- Finger grip on the wire handle of a small plug-in module. It also ties the handle's two wire ends together.
- Datum: the wire's axis, at the middle of the handle.
- The wire is Ø0.9. Its ends face each other 1.4 apart, and each runs straight to 5.35 from the middle before it bends.
- On one side a nub that the bare wire must click over begins 4.5 from the middle.
- With the handle folded, a flat face of the module lies 1.2 from the axis.
- Pulled with up to 12.5 N, square to the wire.
- Indoors, 0 to 70 °C. It should be easy to see.
- 200,000 a year.

The ends have to be joined as well as covered, so the grip is moulded over the wire in yellow PA6. A tube pushed on afterwards would have to pass the bends.

It is a plain cylinder, Ø2.2, which leaves 0.1 to the face above it and gives an even wall of 0.65 round the wire. At 8.4 long it ends 0.3 short of the nub and leaves straight bare wire on both sides, on which the mould can shut. Each wire end is held over 3.5, and the 1.4 between them fills with solid plastic. The end edges are rounded by 0.25 for the finger.

The part in CadQuery (millimetres):

```python
"""Grip sleeve."""

import cadquery as cq

EDGE_R = 0.25
WIRE = 0.9
GRIP_D, GRIP_L, WIRE_GAP = 2.2, 8.4, 1.4  # the grip's length and the wire's ends
WIRE_DEPTH = (GRIP_L - WIRE_GAP) / 2

result = (
    cq.Workplane("XZ")
    .cylinder(GRIP_L, GRIP_D / 2)
    .edges("%CIRCLE")
    .fillet(EDGE_R)
    .faces("<Y")
    .workplane()
    .hole(WIRE, WIRE_DEPTH)
    .faces(">Y")
    .workplane()
    .hole(WIRE, WIRE_DEPTH)
)
```
